- Closes the sealed front chassis of a robot mower and carries its floating shell and console. 12,000 a year, outdoors, IP44.
- Datum: the tub's rim, z = 0; x forward from the front axle.
- Tub: x 156 to -222, up to 191 each side; 15 screws of 4.2 mm; foam cord in the rim.
- Height drive inside: rises to z 58 over x -110 to -10, y ±45, and to z 46 within 43 mm of (-100, 0).
- Console: lower edge at z 66, x 8 to -172, y ±65, on a gasket 1 mm thick when pressed, which reaches 3.5 mm in from that edge; four screws at x -28 and -104, y ±46, seats at z 74.
- Shell posts, 20 mm across, at x 108 and -106, y ±168, from z -12 to 28. They may sway 4 mm, but 11 mm rearward, then must stop. Lifting puts 43 N on each, a knock about 80 N.
- Sockets: M16 at (-192, -46); M12 at (-204, 46), (-188, 62), (100, ±104).
- A 19 mm vent membrane at (62, 0).
- Post holders, on which the posts stand: screwed up under the ears at z -12, 22 mm before and behind each post.
- Two Hall boards, which sense a knock: under the deck at (112, ±56), seats at z 3, screws 11 mm to each side in y.
- On the tower, inside the console, seats at z 73: a radio module, screws at (-60, ±26), and a home sensor over a magnet on the drive's carriage, screws at (-71, -40) and (-49, -40). Their leads and the console panel's go down into the chassis.

One piece has to seal, cover a tall drive and stop a swaying shell, so I mould it in PC-ABS, which is tough and holds its shape along the seal.

The deck rises only 14 mm above the rim. A tower with the console's outline goes up to 65 mm where the drive needs it. Its ceiling is at 62, which leaves 4 mm over the drive, and its top leaves 1 mm for the gasket. Four bosses on it reach the console's seats at 74.

The leads go down through a hatch in the tower's top. Its middle lies at y -27, which keeps it 4.2 mm inside the console's outline, clear of the gasket. With the hatch 7 mm further out, one corner would come within 0.4 mm of the outline, and only 0.4 mm of the console's 2.5 mm wall would press the gasket onto the tower there. The leads slope outward as they go down, and would meet the hatch's outer edge on their present route, so I ask the wiring's designer to bring them 7 mm nearer the middle at the hatch.

Each post passes an ear outside the seal. A collar round it is 28 mm wide, the post plus 4 mm each side, and 7 mm longer to the rear for the 11 mm stroke. It reaches z 27, so it stops the post near its head, where the shell pushes. Ribs tie the ears to the deck.

A lip reaches 4 mm into the tub and centres the lid. Three cross ribs stiffen the deck. A ring 6 mm high round the membrane gives a protective cap something to grip.

The model, in CadQuery:

```python
"""Front lid. Its tower covers the height drive and carries the console.

Heights count from the floor here: the tub's rim, z = 0 in the brief, lies at 160.
"""

import math
import cadquery as cq

SHELL, WALL, THIN, RIB = 3.5, 3, 2.5, 1.8  # shells and tubs, lids, covers, ribs
DRAFT = 1
LEAST_DRAFT = 0.7
COVE = WALL / 2
RIB_COVE = 0.7
BOSS_D = 8.6
PILOT_D = 3.3
CLEAR_D = 4.6
SMALL_BOSS_D = 6
SMALL_PILOT_D = 2.3
POST_D = 20
POST_LENGTH = 40
POST_SPAN = 22
EAR_RIB = 14
POST_PLAY = 4
BUMP_STROKE = 11
POST_WINDOW = POST_D + 2 * POST_PLAY
FRONT_POST_Z = 148
FRONT_POSTS = [(108, 168, 0), (-106, 168, 0)]  # x, y, turn
FRONT_MAGNETS = [(112, 56)]
CONSOLE_PLAN = [(12, 0, 0), (8, 40, 26), (-18, 61, 36), (-116, 65, 10), (-138, 31, 10), (-172, 31, 8), (-172, 0, 0)]
CONSOLE_Z = 226
CONSOLE_LEGS = [(-28, 46), (-104, 46)]
FRONT_TUB = [(156, 0, 0), (156, 84, 20), (112, 132, 20), (64, 132, 9), (54, 191, 9), (-54, 191, 9), (-64, 132, 9), (-150, 124, 30), (-222, 62, 12), (-222, 0, 0)]
FRONT_RIM = 160
FRONT_LID_Z = 174
FRONT_RIM_SCREWS = [(166.5, 42), (142, 115), (82, 142.5), (67, 178), (-67, 178), (-142, 135.5), (-211, 85.5), (-232.5, 0)]
LID_TOWER_Z = CONSOLE_Z - 1
CONSOLE_SEAT_Z = 234
TOWER_HATCH = (-120, -27, 9, 13)  # x, y and half sizes: the plugs of panel, radio and home sensor pass it; it stays clear of the console's gasket
RIM_WIDTH = 7.5
FRONT_VENT = (62, 0)
POWER_SOCKET_D = 16
LEAD_SOCKET_D = 12
FRONT_SOCKETS = {"harness": (-192, -46, 90), "roll angle": (-204, 46, -90), "yaw angle": (-188, 62, -90), "left eye": (100, 104, 45), "right eye": (100, -104, -45)}  # x, y, the plug's turn
RADIO_X, RADIO_SCREW_Y, RADIO_Z = -60, 26, 233
HOME_SENSOR = (-60, -40)  # on the tower, over a magnet of the carriage
HALL_SCREW_Y = 11
HALL_DROP = 11


def slope(length, angle=DRAFT):
    return abs(length) * math.tan(math.radians(angle))


def pairs(places):
    """Each place, and its mirror image."""
    return [(x, side * y, *rest) for x, y, *rest in places for side in (1, -1)]


def whole(half):
    """An outline from its left half."""
    left = [p for p in half if p[1] > 0 or p[2] > 0]
    return left + [(x, -y, r) for x, y, r in reversed(left) if y > 0]


def rectangle(x0, x1, half, r=0):
    return [(x1, -half, r), (x1, half, r), (x0, half, r), (x0, -half, r)]


def turns_of(corners):
    """The unit ways into and out of each corner, and the turn between them."""
    spots = [cq.Vector(x, y, 0) for x, y, _ in corners]
    ways = [(b - a).normalized() for a, b in zip(spots, spots[1:] + spots[:1])]
    return [(u, v, math.atan2(u.cross(v).z, u.dot(v))) for u, v in zip(ways[-1:] + ways, ways)]


def grown(corners, grow):
    """Corners (x, y, radius), moved outward."""
    turns = turns_of(corners)
    out = grow * math.copysign(1, sum(turn for _, _, turn in turns))
    return [(x + out * (u.y + v.y) / (1 + u.dot(v)), y - out * (u.x + v.x) / (1 + u.dot(v)), max(r + out * math.copysign(1, turn), 0.5) if r else 0) for (x, y, r), (u, v, turn) in zip(corners, turns)]


def outline(corners, grow=0, z=0):
    """A closed wire through corners (x, y, radius), grown outward."""
    bends = []
    for (x, y, r), (u, v, turn) in zip(grown(corners, grow), turns_of(corners)):
        spot, reach = cq.Vector(x, y, z), r * math.tan(abs(turn) / 2)
        bends.append([spot - u * reach, spot + (v - u).normalized() * (r / math.cos(turn / 2) - r), spot + v * reach] if r else [spot])
    edges = []
    for bend, following in zip(bends, bends[1:] + bends[:1]):
        edges += [cq.Edge.makeThreePointArc(*bend)] if len(bend) > 1 else []
        edges.append(cq.Edge.makeLine(bend[-1], following[0]))
    return cq.Wire.assembleEdges(edges)


def block(corners, root, tip, grow=0, angle=DRAFT):
    """An outline, grown at its root, that narrows toward its tip by the draft."""
    return cq.Solid.makeLoft([outline(corners, grow, root), outline(corners, grow - slope(tip - root, angle), tip)], True)


def peg(x, y, root, tip, d, angle=DRAFT):
    """An upright boss or hole, d across at its tip and wider toward its root."""
    spot, way = cq.Vector(x, y, root), cq.Vector(0, 0, math.copysign(1, tip - root))
    if not angle:
        return cq.Solid.makeCylinder(d / 2, abs(tip - root), spot, way)
    return cq.Solid.makeCone(d / 2 + slope(tip - root, angle), d / 2, abs(tip - root), spot, way)


def bore(x, y, start, end, d):
    return peg(x, y, start, end, d, 0)


def pilot(x, y, start, end, d=PILOT_D):
    """A cored hole for a thread-forming screw, d across in the middle of the screw's grip."""
    return peg(x, y, start, end, d - 2 * slope(abs(end - start) - 7, LEAST_DRAFT), LEAST_DRAFT)


def rib(a, b, root, tip, thickness=RIB, angle=LEAST_DRAFT):
    """An upright rib from a to b, so thick at its tip."""
    a, b = cq.Vector(*a), cq.Vector(*b)
    side = (b - a).cross(cq.Vector(0, 0, 1)).normalized() * (thickness / 2)
    return block([(p.x, p.y, 0) for p in (a + side, b + side, b - side, a - side)], root, tip, slope(tip - root, angle), angle)


def together(shapes, place=cq.Location()):
    """Several solids on one workplane, to be joined or cut at once."""
    return cq.Workplane().newObject([shape.moved(place) for shape in shapes])


def eased(solid, end, r):
    """A solid with the edges of its upper (">Z") or lower ("<Z") end rounded."""
    return cq.Workplane(obj=solid).edges(end).fillet(r).val()


def rounded_block(plan, root, tip, grow, r, angle=DRAFT):
    return eased(block(plan, root, tip, grow, angle), ">Z", r)


def inside_corners(body, *heights):
    """The edges in which two faces meet in a sharp, hollow corner: all of them, or those that lie at these heights."""
    solid, corners = body.solids().val(), []
    for edge in solid.Edges():
        if heights and not any(all(abs(edge.positionAt(u).z - z) < 1e-3 for u in (0.2, 0.7)) for z in heights):
            continue
        spot = edge.positionAt(0.5)
        normals = [face.normalAt(spot) for face in edge.ancestors(solid, "Face").Faces()]
        # beside a hollow corner, the way out of one face leads into the material behind the other
        if normals[0].cross(normals[-1]).Length > 0.3 and solid.isInside(spot + (normals[0] - normals[-1]) * 0.01):
            corners.append(edge)
    return corners


def coved(body, r, *heights):
    return body.newObject(inside_corners(body, *heights)).fillet(r)


def round_the_rim(screws):
    return [*screws, *((x, -y) for x, y in screws if y)]


def nearest(plan, x, y, grow=0):
    """The point of a smooth outline that lies nearest to a place."""
    spot, vertex = cq.Vector(x, y, 0), cq.Vertex.makeVertex(x, y, 0)
    edge = min(outline(plan, grow).Edges(), key=lambda e: e.distance(vertex))
    if edge.geomType() == "CIRCLE":
        centre = edge.arcCenter()
        foot = centre + (spot - centre).normalized() * edge.radius()
    else:
        start, way = edge.startPoint(), (edge.endPoint() - edge.startPoint()).normalized()
        foot = start + way * (spot - start).dot(way)
    return foot.x, foot.y


def small_boss(x, y, root, tip):
    """A boss for a 2.9 screw, with its pilot hole."""
    way = math.copysign(1, tip - root)
    return peg(x, y, root, tip, SMALL_BOSS_D).cut(pilot(x, y, tip + way, tip - way * min(12, abs(tip - root) - 0.2), SMALL_PILOT_D))


def holder_plan():
    reach, side = POST_SPAN + 16, POST_WINDOW / 2 + 5
    return [(reach, 0, 6), (0, side, 16), (-reach, 0, 6), (0, -side, 16)]


def collar_room(stroke, root, tip, grow=0):
    """The room in which a post's head may sway: POST_PLAY all round, and the stroke to the rear."""
    r = POST_WINDOW / 2 + grow
    return block(rectangle(POST_PLAY - stroke - r, r, r, r - 0.2), root, tip, slope(tip - root, LEAST_DRAFT) + 0.05, LEAST_DRAFT)


def lid(plan, rim, top, screws, posts, post_z, magnets, stroke):
    """The lid without its tower, vent and socket holes: the flange with its screw ears, a lip inside the tub, ribbed ears with a stop collar for each of the shell's posts, bosses for two Hall boards."""
    plan, face, foot, lip, collar = whole(plan), rim + WALL, rim + SHELL, -SHELL - 0.3, post_z + POST_LENGTH - 1
    body = cq.Workplane(obj=block(plan, rim, face, RIM_WIDTH)).union(
        together([rounded_block(plan, rim + 1, top, lip, 4, 2), block(plan, rim + 1, rim - 4, lip)])
    )
    body = coved(body, COVE, face)
    body = body.union(together([peg(x, y, rim, face, 10.6) for x, y in round_the_rim(screws)]))

    for x, y, turn in pairs(posts):
        frame = cq.Location((x, y, 0), (0, 0, 1), turn)
        neck = nearest(plan, x, y, 3)
        body = body.union(together([block(holder_plan(), rim, face).moved(frame), rib((x, y), neck, rim, face, 30, DRAFT)]))

        beside = (cq.Vector(*neck) - cq.Vector(x, y)).cross(cq.Vector(0, 0, 1)).normalized() * EAR_RIB
        for a, b in ((x + beside.x, y + beside.y), (x - beside.x, y - beside.y)):
            ear_rib = cq.Workplane(obj=rib((a, b), nearest(plan, a, b, lip), rim, foot, 7, DRAFT)).union(
                rib((a, b), nearest(plan, a, b, lip - 1.9), rim, top - 2.4, 2.2)
            )
            body = body.union(coved(ear_rib, RIB_COVE, foot))

        stop = cq.Workplane(obj=collar_room(stroke, rim, collar, THIN)).union(collar_room(stroke, rim, face, THIN + COVE))
        body = body.union(together([
            coved(stop, RIB_COVE).val(),
            *(peg(reach, 0, rim + 1, post_z, BOSS_D) for reach in (-POST_SPAN, POST_SPAN)),
        ], frame))
        body = body.cut(together([
            eased(collar_room(stroke, collar + 1, face + 1), "<Z", RIB_COVE),
            peg(0, 0, face + 2, rim - 1, POST_WINDOW - 1),
            *(pilot(reach, 0, post_z - 1, rim + 1) for reach in (-POST_SPAN, POST_SPAN)),
        ], frame))

    body = coved(body, RIB_COVE, rim)
    body = body.cut(together([rounded_block(plan, rim - 5, top - WALL, lip - 2.4, COVE, 2)]))
    body = body.cut(together([bore(x, y, rim - 1, face + 1, CLEAR_D) for x, y in round_the_rim(screws)]))

    hall_screws = [(x, y + reach) for x, y in pairs(magnets) for reach in (-HALL_SCREW_Y, HALL_SCREW_Y)]
    return (
        body
        .union(together([peg(x, y, top - 1, top - HALL_DROP, SMALL_BOSS_D) for x, y in hall_screws]))
        .cut(together([pilot(x, y, top - HALL_DROP - 1, top - 2.2, SMALL_PILOT_D) for x, y in hall_screws]))
    )


def socket_holes(sockets, top):
    return [bore(x, y, top + 1, top - WALL - 1, (POWER_SOCKET_D if name == "harness" else LEAD_SOCKET_D) + 0.3) for name, (x, y, _) in sockets.items()]


tower, top, (hatch_x, hatch_y, half_x, half_y) = whole(CONSOLE_PLAN), FRONT_LID_Z, TOWER_HATCH
part = lid(FRONT_TUB, FRONT_RIM, top, FRONT_RIM_SCREWS, FRONT_POSTS, FRONT_POST_Z, FRONT_MAGNETS, BUMP_STROKE)
part = part.union(together([rounded_block(tower, top - 1, LID_TOWER_Z, 3.2, 1.2), peg(*FRONT_VENT, top - 1, top + 6, 26, LEAST_DRAFT)]))
part = coved(part, COVE, top)
part = (
    part
    .cut(together([rounded_block(tower, top - WALL - 1, LID_TOWER_Z - WALL, 0.3, COVE)]))
    .union(together([peg(x, y, LID_TOWER_Z - 1, CONSOLE_SEAT_Z, BOSS_D) for x, y in pairs(CONSOLE_LEGS)]))
    .cut(together([pilot(x, y, CONSOLE_SEAT_Z + 1, CONSOLE_SEAT_Z - 14.5) for x, y in pairs(CONSOLE_LEGS)]))
    .union(together([small_boss(RADIO_X, side * RADIO_SCREW_Y, LID_TOWER_Z - 0.5, RADIO_Z) for side in (1, -1)]))
    .union(together([small_boss(HOME_SENSOR[0] + side * HALL_SCREW_Y, HOME_SENSOR[1], LID_TOWER_Z - 0.5, RADIO_Z) for side in (1, -1)]))
    .union(together([rib((x, -half), (x, half), top - 1, top - 9) for x, half in ((26, 186), (86, 127), (-176, 93))]))
)
part = coved(part, RIB_COVE, LID_TOWER_Z)
part = part.cut(together([bore(x, y, FRONT_RIM - 1, top, CLEAR_D) for x, y in round_the_rim(FRONT_RIM_SCREWS)]))
part = part.cut(together([
    eased(peg(*FRONT_VENT, top + 7, top, 21), "<Z", RIB_COVE),
    bore(*FRONT_VENT, top + 1, top - WALL - 1, 12),
    *socket_holes(FRONT_SOCKETS, top),
    block(rectangle(-half_x, half_x, half_y, 4), LID_TOWER_Z + 1, LID_TOWER_Z - WALL - 1).moved(cq.Location((hatch_x, hatch_y, 0))),
]))

result = part
```
